- When a robot's tiller is folded 60 degrees forward, something at its foot must stop it. That is this piece.
- Datum: the pivot's axis, x rearward, z up.
- Tiller post: box tube, 25 deep and 45 wide inside, which ends 14 below the pivot. A 16 mm bush is welded across it on the pivot's axis.
- Stop face: the flat underside of a fixed steel plate, 6 below the pivot. It begins 42 behind the pivot and runs rearward.
- A 3 mm cable comes down inside the tube, 15 mm from its middle.
- Load: the folded tiller's weight and 300 N pushed on its bar, 755 from the pivot, together about 236 N m.
- 300 a year, indoors.

The heel must grip the post firmly and reach under the fixed plate. One flat piece does both: its upper part plugs into the tube to 45 mm above the pivot, with the bush through it, and its toe stands out below.

At 10 mm thick it leaves 17.5 mm of the tube's width on each side, so the cable passes. It fits the tube's depth with 0.3 mm to spare.

The toe's sole is cut at 30 degrees to the post's axis, so that it lies flat when folded. It reaches 58 from the pivot and overlaps the plate by 16.

At a mean reach of 50 the contact force is 236 / 0.05 = 4.7 kN. It bends the toe's root, 14 mm away and 13 deep, with 66 N m: about 235 MPa. S235 would be at its yield, so I take S355. The outline and the bush's hole need only laser cutting and a drill.

The part in CadQuery (millimetres):

```python
"""Tiller heel. Plugged into the post's foot. Folded, its sole lies flat under the tongue, which is the brief's fixed plate.
Drawn for the upright post, with the pivot at the origin: x runs rearward, y up (the brief's z), and the thickness along z."""

import math
import cadquery as cq

THICK = 10
WELD_PLAY = 0.3  # in the tube's depth, for the heel that is welded into it
TONGUE_Z = 124
POST_DEEP = 30
POST_WALL = 2.5
TILLER_Z = 130
TILLER_FOLD = 60
POST_TAIL = 14
TILLER_BUSH_D = 16
TONGUE_GAP, HEEL_REACH, HEEL_PLUG = 42, 58, 45  # from the pivot: the tongue's front edge, and the two ends of the heel that folds up under it


def spot(x, y):
    """A point of the folded heel, turned back to the upright post."""
    fold = math.radians(TILLER_FOLD)
    return (x * math.cos(fold) + y * math.sin(fold), y * math.cos(fold) - x * math.sin(fold))


half = POST_DEEP / 2 - POST_WALL - WELD_PLAY / 2
root, tip = (spot(reach, TONGUE_Z - TILLER_Z) for reach in (TONGUE_GAP - 6, HEEL_REACH))
# x, y and the corner's radius
corners = [
    (-half, HEEL_PLUG, 3),
    (half, HEEL_PLUG, 3),
    (half, root[1] + 4, 5),
    (*root, 0),
    (*tip, 2),
    (tip[0] - 12, tip[1] - 7, 5),
    (-half, -POST_TAIL, 0),
]

heel = cq.Workplane("XY").polyline([(x, y) for x, y, r in corners]).close().extrude(THICK)
for x, y, r in corners:
    if r:
        heel = heel.edges(cq.selectors.NearestToPointSelector((x, y, THICK / 2))).fillet(r)

result = heel.faces(">Z").workplane(origin=(0, 0, 0)).hole(TILLER_BUSH_D)
```
